Four of these form the long edges of a rover's welded body frame, 837 mm long and 252 mm high over the rails. Datum: the rail's middle and its outer corner. Skins 1.5 mm thick lie on both outer faces, riveted with 3.2 mm rivets at ±100, ±240 and ±380 mm, 14 mm from the corner.

On the side face, a suspension plate fits behind the rail with M4 threads at -50, 0 and 50 mm, also 14 mm from the corner. The side skin covers those screws, so nothing may stand proud. Through this plate half the loaded rover's weight, acting 182 mm outboard, pushes or pulls each rail sideways with 180 N at its middle. Cross members meet the rail about 300 mm apart there. Eight a year.

Two skins meet at this edge, so an equal angle gives each a flat landing and needs no bending. I choose 25 x 25 x 3 mm in 6063-T6, which is sold in lengths and welds well, and saw it to 837 mm.

Between cross members 300 mm apart, the suspension's 180 N bends the rail with 180 x 0.3 / 4 = 13.5 N m. The angle's section modulus is about 465 mm³, so the stress is 29 MPa. That leaves room for the strength lost beside the welds.

Each leg has six 3.3 mm rivet holes. The side leg has three more of 4.5 mm, countersunk from outside, so the screws' heads lie flush under the skin; 3 mm is enough to sink an M4 head. All holes are drilled from a template once the frame is welded, because welding would pull them out of line with the skins. The pattern is symmetrical, so one rail fits all four edges.

The part in FreeCAD (millimetres):

```python
"""Frame rail."""

import FreeCAD as App
import Part
from FreeCAD import Vector

CLEAR = {3: 3.4, 4: 4.5, 5: 5.5, 6: 6.6, 8: 8.4}  # clearance holes by thread
SHEET = 1.5
COUNTERSINK = 9
PIVOT_PLATE_X = (-50, 0, 50)
BODY_L = 840
ANGLE = 25
ANGLE_T = 3
GAUGE = 14
RIVET_HOLE = 3.3
RAIL_X = (-380, -240, -100, 100, 240, 380)  # rivets
FRAME_X = BODY_L / 2 - SHEET


def row(places, d):
    return [(x, GAUGE, d) for x in places]


def holes(places, d, start, end, plane):
    """Holes square to a plane, from start to end above it."""
    normal = plane.Rotation.multVec(Vector(0, 0, 1))
    return [Part.makeCylinder(d / 2, end - start, plane.multVec(Vector(x, y, start)), normal) for x, y in places]


def countersinks(places, plane):
    """For M4 screws that go in along a plane's normal."""
    normal = plane.Rotation.multVec(Vector(0, 0, 1))
    return [Part.makeCone(COUNTERSINK / 2, CLEAR[4] / 2, (COUNTERSINK - CLEAR[4]) / 2, plane.multVec(Vector(x, y, 0)), normal)
            for x, y in places]


length = 2 * FRAME_X
flat = row(RAIL_X, RIVET_HOLE)
upright = row(RAIL_X, RIVET_HOLE) + row(PIVOT_PLATE_X, CLEAR[4])

profile = [(0, 0), (ANGLE, 0), (ANGLE, ANGLE_T), (ANGLE_T, ANGLE_T), (ANGLE_T, ANGLE), (0, ANGLE), (0, 0)]
outline = Part.makePolygon([Vector(-length / 2, y, z) for y, z in profile])
angle = Part.Face(outline).extrude(Vector(length, 0, 0))

flat_plane = App.Placement()
upright_plane = App.Placement(Vector(0, 0, 0), App.Rotation(Vector(1, 0, 0), -90))
for leg, plane, way in ((flat, flat_plane, 1), (upright, upright_plane, -1)):
    for x, gauge, d in leg:
        angle = angle.cut(holes([(x, way * gauge)], d, 0, ANGLE_T, plane))
        if d == CLEAR[4]:
            angle = angle.cut(countersinks([(x, way * gauge)], plane))

result = angle
Part.show(result)
```
